- Connects a robot's elbow shaft to its forearm tube.
- Datum: the elbow axis, and the middle plane of the tube, which is square to that axis.
- Shaft: hexagon 24.97 mm across flats, from 25 mm on one side of the middle plane to 25 mm on the other, between a shoulder and a circlip.
- Tube: 50 mm square, 2 mm wall, square to the elbow axis and 89 mm above it. It begins 1 mm ahead of the axis. Each side wall has two 4.5 mm holes, 11 mm ahead of the axis and 15 mm above and below the tube's centre line.
- A sliding inner tube, 40 mm square with a 45.7 mm square acetal slider round its end, comes back to 46 mm ahead of the axis and must stop there against this part.
- Torque: 126 N m steady, 180 N m peak.
- Rain and knocks. Low mass matters, as the shoulder lifts it.
- 30 a year.

The part must turn a shaft's torque into a tube that lies 89 mm higher. It is one milled piece of 6061-T6, 50 mm thick like the tube and the hexagon, so the outside stays flush.

A drum of 46 mm radius surrounds the shaft and a neck leads up to the tube. A 25 mm hexagon is broached right through. With pressure rising from the middle of each flat to its corner, peak torque gives at most 180,000 / (6 × 4.8 × 3.6 × 50) = 35 MPa. The hub round it is 40 mm across, which leaves 5.6 mm at the corners.

Drum and neck are pocketed from one side down to a 6 mm wall, to save mass.

A 45.9 mm square spigot, 45 mm long, plugs the tube, and its end is the inner tube's stop. It is bored 36 mm round where four M4 threads need depth, and opened to a thin square beyond them.

The model, in CadQuery:

```python
"""Forearm root. x points ahead along the tube, y up, and z along the elbow axis."""

from math import acos, atan2, cos, hypot, pi, sin
import cadquery as cq

PITCH = {4: 0.7}

SHOULDER_Z = 318
ROOT_SPIGOT = 45
ELBOW_MODULE, ELBOW_TEETH = 2, 50
ELBOW_WORM = 24
ELBOW_TUBE = 50
ELBOW_STUB = 25
TUBE_WALL = 2
TUBE_SCREW = 10
ELBOW_Z = SHOULDER_Z - (ELBOW_MODULE * ELBOW_TEETH + ELBOW_WORM) / 2
FOREARM_Z = 345
FOREARM_RISE = FOREARM_Z - ELBOW_Z
FOREARM_DRUM = 46
FOREARM_NECK = 1


def profile(corners, span):
    """An outline of tangents round (x, y, radius) corners, anticlockwise, extruded along z. A hollow corner has a negative radius."""
    corners = [(*c, 0)[:3] for c in corners]
    pairs = list(zip(corners, corners[1:] + corners[:1]))
    normals = [atan2(b[1] - a[1], b[0] - a[0]) - acos((a[2] - b[2]) / hypot(b[0] - a[0], b[1] - a[1])) for a, b in pairs]

    def touch(corner, angle):
        return corner[0] + corner[2] * cos(angle), corner[1] + corner[2] * sin(angle)

    outline = cq.Workplane("XY", origin=(0, 0, span[0])).moveTo(*touch(corners[0], normals[-1]))
    for k, (a, b) in enumerate(pairs):
        if a[2]:
            turn = (normals[k] - normals[k - 1]) % (2 * pi) - (2 * pi if a[2] < 0 else 0)
            outline = outline.threePointArc(touch(a, normals[k - 1] + turn / 2), touch(a, normals[k]))
        outline = outline.lineTo(*touch(b, normals[k]))
    return outline.close().extrude(span[1] - span[0])


half = ELBOW_TUBE / 2
# Half the width of what plugs into a link's tube; TUBE_WALL is set to each lot of tube as measured.
plug = half - TUBE_WALL - 0.05

root = profile(
    [
        (0, 0, FOREARM_DRUM),
        (FOREARM_NECK + 9, FOREARM_DRUM + 9, -9),
        (FOREARM_NECK, FOREARM_RISE + half),
        (-6, FOREARM_RISE, half),
        (-42, 58, -18),
    ],
    (-half, half),
).faces("|Z").edges().chamfer(1.5)

spigot = (
    cq.Workplane("YZ", origin=(FOREARM_NECK, FOREARM_RISE, 0))
    .rect(2 * plug, 2 * plug)
    .extrude(ROOT_SPIGOT)
    .edges("|X")
    .fillet(3)
    .faces(">X")
    .edges()
    .chamfer(1)
)
root = root.union(spigot)

drum_hollow = (
    cq.Workplane("XY", origin=(0, 0, -half))
    .circle(FOREARM_DRUM - 3.5)
    .circle(40 / 2)
    .extrude(2 * half - 6)
)
neck_hollow = profile([(-11.5, 56, 7.5), (-14, 95, 10.5)], (-half, half - 6))
hexagon = cq.Workplane("XY").polygon(6, ELBOW_STUB / cos(pi / 6)).extrude(half, both=True)
root = root.cut(drum_hollow).cut(neck_hollow).cut(hexagon)

# A root's spigot is bored where its screws bite, and has a thin square wall beyond them.
spigot_end = cq.Workplane("YZ", origin=(FOREARM_NECK + ROOT_SPIGOT, FOREARM_RISE, 0))
bore = spigot_end.circle(36 / 2).extrude(-ROOT_SPIGOT)
square = (
    spigot_end.rect(2 * 19.5, 2 * 19.5)
    .extrude(-(ROOT_SPIGOT - TUBE_SCREW - 6))
    .edges("|X")
    .fillet(6.5)
)
root = root.cut(bore).cut(square)

# Blind threads, with the tap drill's run-out below them.
tube_screws = cq.Workplane("XY", origin=(FOREARM_NECK + TUBE_SCREW, FOREARM_RISE, plug)).pushPoints(
    [(0, -0.3 * ELBOW_TUBE), (0, 0.3 * ELBOW_TUBE)]
)
threads = tube_screws.circle(4 / 2).extrude(-7.2)
tap_drill = tube_screws.circle((4 - PITCH[4]) / 2).extrude(-(7.2 + 2 * PITCH[4]))
for tool in (threads, tap_drill):
    root = root.cut(tool).cut(tool.mirror("XY"))

result = root
```
